Inside a servo motor's rear cover, an infrared lamp shines through a turning glass disc onto a receiver under a circuit board. This part carries lamp and board. Heights are from the housing face it stands on.

- Housing: central boss 32 across, 3.6 high; free room 67 across.
- Three M2.5 screws at 0°, 120° and 240° clamp board and part to the housing. Two 2.5 mm dowels at 150° and 330° run through to place the board. All are on a 52 mm circle.
- Board: 60 across, underside at 10.5, within 0.07.
- Lamp: can with a 5.4 mm rim, seated at 2, radius 20, at 270°. Two legs 2.54 apart run outward under it, then rise to the board at radius 25.5.
- Disc: 44 across, underside at 7.7; its hub is 20 across.
- Air at 95 °C. 20,000 a year.

The board's height sets the optical gap, so the material must keep its size at 95 °C. PPS with 40 % glass does, and moulding forms the lamp's seat and the screw posts in one shot.

The part is a shallow cup: a 1.4 mm floor and a thin rim 10.5 high that carries the board's edge. Its bore of 32.2 fits over the boss. Three posts, joined to the rim, take the screws' clamping force. Their inner sides stay at radius 23, 1 mm outside the disc.

The dowels pass through 2.8 mm holes with 0.15 mm all round, so they place the board alone and do not fight the pilot. The lamp sits in a cup 7.4 across and 4 high, with its floor at 2; a 3.4 mm slot lets the legs out. Draft of 0.6 to 1° on walls, posts and screw holes frees the part from the mould.

The part in build123d (millimetres):

```python
"""Encoder holder."""

from math import cos, radians, sin, tan
from build123d import *

CORE_DRAFT = 2.5
REAR_BOSS_D = 32
HOLDER_D, HOLDER_H, HOLDER_WALL, HOLDER_PCD, HOLDER_BOSS_D, HOLDER_HOLE, HOLDER_PLAY = 60, 10.5, 1.4, 52, 5.6, 2.9, 0.2
DOWEL_ANGLE = 150
DOWEL_WAY = 2.8
TRACK_R = 20
LAMP_SEAT = 2
LAMP_RIM_D = 5.4
LAMP_CUP_D, LAMP_CUP_H, LAMP_SLOT, TRACK_ANGLE = 7.4, 4, 3.4, 270
UP = (Align.CENTER, Align.CENTER, Align.MIN)


def polar(radius, angle):
    return radius * cos(radians(angle)), radius * sin(radians(angle))


def turned(point, angle):
    """A point, with or without a corner radius, turned about the axis."""
    c, s = polar(1, angle)
    return point[0] * c - point[1] * s, point[0] * s + point[1] * c, *point[2:]


def around(points, count):
    return [turned(point, 360 * k / count) for k in range(count) for point in points]


def circle_of(diameter, count, start=0):
    return around([polar(diameter / 2, start)], count)


def lean(height, angle=CORE_DRAFT):
    return height * tan(radians(angle))


def outline(corners, plane=Plane.XY):
    """A sketch through corners (x, y) or (x, y, radius)."""
    with BuildSketch(plane) as sketch:
        Polygon(*[corner[:2] for corner in corners], align=None)
        for radius in {corner[2] for corner in corners if len(corner) > 2}:
            spots = [Vector(corner[:2]) for corner in corners if corner[2:] == (radius,)]
            fillet([v for v in sketch.vertices() if any((Vector(v) - spot).length < 1e-4 for spot in spots)], radius)
    return sketch.sketch


def profile(corners):
    """A half section through corners (radius, z), to revolve about z."""
    return outline(corners, Plane.XZ)


HOLDER_SCREWS = circle_of(HOLDER_PCD, 3)
DOWELS = circle_of(HOLDER_PCD, 2, DOWEL_ANGLE)

outer, inner, bore = HOLDER_D / 2, HOLDER_D / 2 - HOLDER_WALL, (REAR_BOSS_D + HOLDER_PLAY) / 2
with BuildPart() as holder:
    revolve(profile([(bore, 0), (outer + lean(HOLDER_H, 0.8), 0), (outer, HOLDER_H), (inner + lean(HOLDER_H, 0.8), HOLDER_H),
                     (inner, HOLDER_WALL, 0.7), (bore, HOLDER_WALL)]), Axis.Z)
    with BuildSketch():
        with PolarLocations(HOLDER_PCD / 2 + 0.3, 3):
            SlotCenterToCenter(0.6, HOLDER_BOSS_D + 0.4)
    extrude(amount=HOLDER_H, taper=1)
    with Locations(*HOLDER_SCREWS):
        Cone(HOLDER_HOLE / 2 + lean(HOLDER_H, 0.6), HOLDER_HOLE / 2, HOLDER_H, align=UP, mode=Mode.SUBTRACT)
    with Locations(*DOWELS):
        Hole(DOWEL_WAY / 2)
    with BuildSketch():  # the lamp's cup
        with Locations(polar(TRACK_R, TRACK_ANGLE)):
            Circle(LAMP_CUP_D / 2)
    extrude(amount=LAMP_CUP_H, taper=1)
    with BuildSketch(Plane.XY.offset(LAMP_CUP_H)):
        with Locations(polar(TRACK_R, TRACK_ANGLE)):
            Circle(LAMP_RIM_D / 2 + 0.08)
    extrude(amount=LAMP_SEAT - LAMP_CUP_H, taper=1, mode=Mode.SUBTRACT)
    with BuildSketch(Plane.XY.offset(LAMP_CUP_H)):  # a slot for its legs
        with Locations(Rot(0, 0, TRACK_ANGLE) * Pos(TRACK_R + 2, 0)):
            Rectangle(5, LAMP_SLOT)
    extrude(amount=HOLDER_WALL - LAMP_CUP_H, taper=1, mode=Mode.SUBTRACT)

result = holder.part
```
